Distances run outward from the axle's inner end.
- Carries one track wheel of a toy tank; the same axle serves driven and idling wheels. 200,000 a year.
- Plain greased bearings: driven, bore 3.55 at 0 to 2.6 and 4.15 at 19 to 24.6; idling, 3.55 at 1.5 to 3.5 and 11.4 to 13.4, and 4.15 at 19 to 21.
- A plastic gear or collar between them, at 13.6 to 18.8, put on from the inner end. It has a 3.95 bore for 4 mm, then a 3.5 bore, and its inner step must stop at 14.8.
- Wheel: a hexagon socket, 5.58 across flats, from 44.5 to 51.5. An M2.5 screw enters the outer end by 4 mm.
- Loads: 25 N across the axle at 53.7 when a child leans on the toy's middle, 75 N over a corner; 0.156 N m of drive torque.
- Indoors, with damp hands about.

Worst is the idling axle. 25 N at 53.7, over its end bearings at 2.5 and 20 (the middle one stays clear), bends it with 590 N mm at the gear's stop: 153 MPa on a 3.4 mm neck. Over a corner it is 460 MPa, about where headed low-carbon steel begins to bend, so that case must be tested. Heading makes 200,000 a year without cutting bar.

The neck runs from the inner end to 14.8. The gear slides over it freely and is pressed only over its last 4 mm, until it meets the step. No gauge is needed to place it.

A smooth press would be too weak for the drive. Damp nylon relaxes to a stiffness of about 600 MPa, and 0.05 of interference then leaves some 4 MPa on the gear's bore. At a friction of 0.2 that passes 0.2 x 4 x (3.14 x 4 x 4) x 2 = 80 N mm, or 0.08 N m of the 0.156 asked, and the gear would slip. So the axle has a straight knurl from 15.3 to 18.5, rolled up to 4.15 across its tips, which bites into the bore and ends short of the bearing at 19. It has 40 ridges. If they bite only 0.05 deep, half of what they stand over the bore, the drive presses on the nylon with 156 / (40 x 0.05 x 3.2 x 2) = 12 MPa, and damp nylon bears about 40.

The outer 7 mm are headed to a hexagon 5.5 across flats, which passes the torque to the wheel, so the screw only holds the wheel on. The thread is 5.2 deep for 4 mm of screw. The inner end is chamfered to find the gear's narrow bore. Zinc keeps rust off.

The model, in CadQuery:

```python
"""Axle."""

import math
import cadquery as cq

LEAD = 0.3
WHEEL_FACE = 94.5
HUB_WELL = 12.0
HUB_WEB = 2.0
HEX_AF = 5.5
HEX_L = 7.0
AXLE_D = 4.0
AXLE_END = 29.0
NECK_D = 3.4
AXLE_STEP = 43.8
AXLE_L = WHEEL_FACE - HUB_WELL - HUB_WEB - AXLE_END
AXLE_TAP, AXLE_TAP_DEPTH, AXLE_DRILL, AXLE_DRILL_DEPTH = 2.5, 5.2, 2.05, 6.2
KNURL, KNURL_D, KNURL_RIDGES = (15.3, 18.5), 4.15, 40  # from and to, across the tips; it bites into the gear's bore


def turned(points):
    """A section of (radius, z) points revolved about z."""
    return cq.Workplane("XZ").polyline(points).close().revolve(360, (0, 0), (0, 1))


def axle_shank():
    """Its section, with a groove that the knurl fills."""
    neck, step, (low, high) = NECK_D / 2, AXLE_STEP - AXLE_END, KNURL
    return [(0, 0), (neck - LEAD, 0), (neck, 0.4), (neck, step), (AXLE_D / 2, step), (AXLE_D / 2, low), (neck, low), (neck, high), (AXLE_D / 2, high), (AXLE_D / 2, AXLE_L - HEX_L)]


def knurl():
    """Straight ridges, rolled up as far over the shank as their grooves sink into it."""
    (low, high), tip = KNURL, KNURL_D / 2
    spots = [((tip, AXLE_D - tip)[k % 2], k * math.pi / KNURL_RIDGES) for k in range(2 * KNURL_RIDGES)]
    points = [(r * math.cos(turn), r * math.sin(turn)) for r, turn in spots]
    return cq.Workplane("XY").workplane(offset=low).polyline(points).close().extrude(high - low)


top = cq.Workplane("XY").workplane(offset=AXLE_L)

axle = (
    turned([*axle_shank(), (0, AXLE_L - HEX_L)])
    .union(knurl())
    .union(top.polygon(6, 2 * HEX_AF / math.sqrt(3)).extrude(-HEX_L))
    .cut(top.circle(AXLE_TAP / 2).extrude(-AXLE_TAP_DEPTH))
    .cut(turned([(0, AXLE_L), (AXLE_DRILL / 2, AXLE_L), (AXLE_DRILL / 2, AXLE_L - AXLE_DRILL_DEPTH), (0, AXLE_L - AXLE_DRILL_DEPTH - 0.6)]))
)

result = axle
```
